An 8 kg battery is lowered by hand into a spray drone, often with gloves on and without a view of its socket. Two upright guides lead it down and then hold it against the frame. Datum: the frame's upright face, on the guide's centre line, level with the seated battery's underside.

- The frame has two M4 threads, 14 and 52 mm up.
- The battery's back stands 5 mm off the face. Its T-slot is 12.6 mm wide at the neck and 22.6 mm at the head, which lies 9.7 to 18.3 mm off the face. It is 114 mm high.
- The slot's mouth is 2.5 mm wider all round and narrows over the first 10 mm.
- In a hard landing each guide holds 79 N, sideways or away from the face.
- It must slide without grease, among dust and dried spray.
- 40,000 a year.

Sliding without grease points to acetal, and at 40,000 a year the guide is injection moulded. It is a T: a neck 12 mm wide and a head 22 mm wide and 8 mm thick, which leaves 0.3 mm to the slot on each side.

The full section is 92 mm high. Above it the head runs on for 20 mm as a nose that narrows to about 12 mm by 3 mm. Against the flared mouth, the nose still finds the slot when the battery is some 7 mm off sideways or 5 mm off in depth.

A solid T would sink and warp as it cools. The mould parts in the middle and cores pockets from both sides, which leaves walls and a centre web of about 2.6 mm. Solid sections stay round the two screw holes. These are countersunk in the head, so that the M4 screws don't touch the battery as it slides past.

CAD program (CadQuery, mm):

```python
"""Battery guide."""

import cadquery as cq

SIDES = (1, -1)
MEMBER_H = 66
PORT = 19
GUIDE_LENGTH = 92
GUIDE_NOSE = 20
CLEAR = {3: 3.4, 4: 4.5, 5: 5.5, 6: 6.6, 8: 9}
SUNK_LEAD = 2.35  # countersink for an M4 head to ISO 10642

GUIDE_DEPTH, GUIDE_NECK, GUIDE_HALF = 18, 10, 11
NECK_HALF = 6
GUIDE_WALL, GUIDE_POCKETS = 2.6, [(2.6, 9), (19, 47), (57, 101)]


def pocket(y0, y1, z0, z1, floor):
    """A drafted pocket from the side of the guide down to x = floor."""
    return (
        cq.Workplane("YZ", origin=(GUIDE_HALF, (y0 + y1) / 2, (z0 + z1) / 2))
        .placeSketch(cq.Sketch().rect(y1 - y0, z1 - z0).vertices().fillet(1.2))
        .extrude(floor - GUIDE_HALF, taper=1)
        .faces("<X").edges().fillet(0.8)
    )


def make_battery_guide():
    """Its head runs on as a nose, tapered both ways, that finds the battery's slot."""
    top, neck, wall, draft = GUIDE_LENGTH + GUIDE_NOSE, -GUIDE_NECK, GUIDE_WALL, 0.6

    head_plan = (
        cq.Sketch()
        .polygon([(neck, 0), (neck, GUIDE_LENGTH), (neck - 2.5, top), (2.5 - GUIDE_DEPTH, top),
                  (-GUIDE_DEPTH, GUIDE_LENGTH), (-GUIDE_DEPTH, 0), (neck, 0)])
        .vertices(">Y").fillet(1)
    )
    neck_plan = (
        cq.Sketch()
        .polygon([(0, 0), (0, GUIDE_LENGTH - 1.5), (neck - 2, GUIDE_LENGTH - 1), (neck - 2, 0), (0, 0)])
        .vertices(">XY").fillet(2)
    )
    front = (
        cq.Workplane("XZ")
        .polyline([(0, -1), (GUIDE_HALF, -1), (GUIDE_HALF, GUIDE_LENGTH), (GUIDE_HALF - 5, top + 1), (0, top + 1)])
        .close()
        .extrude(20, both=True)
    )
    body = (
        cq.Workplane("YZ").placeSketch(head_plan).extrude(GUIDE_HALF, taper=draft)
        .union(cq.Workplane("YZ").placeSketch(neck_plan).extrude(NECK_HALF, taper=draft))
        .intersect(front)
    )

    head = (wall - GUIDE_DEPTH, neck - wall)
    for z0, z1 in GUIDE_POCKETS:
        body = body.cut(pocket(*head, z0, z1, wall / 2))
        body = body.cut(pocket(neck + 0.2, -wall, z0, min(z1, GUIDE_LENGTH - 3.5), wall / 2))
    body = body.cut(pocket(head[0] + 0.1, head[1] - 0.1, 5, 60, 6.2))
    body = body.mirror("YZ", union=True)

    # tapered screw holes, countersunk from the head
    d = CLEAR[4]
    for t in SIDES:
        at, along = cq.Vector(0, -GUIDE_DEPTH, MEMBER_H / 2 + t * PORT), cq.Vector(0, 1, 0)
        body = body.cut(cq.Workplane(obj=cq.Solid.makeCone((d + 0.35) / 2, d / 2, GUIDE_DEPTH, at, along)))
        body = body.cut(cq.Workplane(obj=cq.Solid.makeCone(d / 2 + SUNK_LEAD, d / 2, SUNK_LEAD, at, along)))
    return body


result = make_battery_guide()
```
